Gas leaving a fibre-filled quartz can passes through this part first, and loose fibre must stay behind. The can's closed end is the datum: a flat inner face 85 mm across, running through a 10 mm radius into a 105 mm bore. A conical gas outlet, 8 mm across at its mouth, sits in the middle of that face. Alumina fibre discs press from the other side and leave a depth of 10.8 mm. During pump-down about 0.2 l/s flows out, and some returns when the furnace is refilled. It works at up to 1,100 °C, must bring no binder or metal into the gas, and is needed 400 times a year.

Needled quartz felt suits the heat and the purity: binder-free, with long 9 µm fibres that are hard to pull loose. It filters through its whole depth, though how well has still to be measured by particle count.

A plain disc can be cut from the roll on a steel-rule die. At 12 mm thick it is squeezed by about 10% into the 10.8 mm left for it, so it stays pressed against the face and bridges the outlet. Gas then leaves it over 50 mm² at about 4 m/s.

The diameter is 95 mm, which is 10 mm more than the flat. The edge therefore meets the rounded corner about 1.3 mm before the face and wedges there, which centres the pad over the outlet. A pad cut to the full 105 mm bore would have to fold into that corner.

The part in OpenSCAD (millimetres):

```openscad
// Vent pad.

$fn = 192;

LAYER_T = 12;
VENT_PAD_D = 95;  // wedges into the shoulder

cylinder(h = LAYER_T, d = VENT_PAD_D);
```
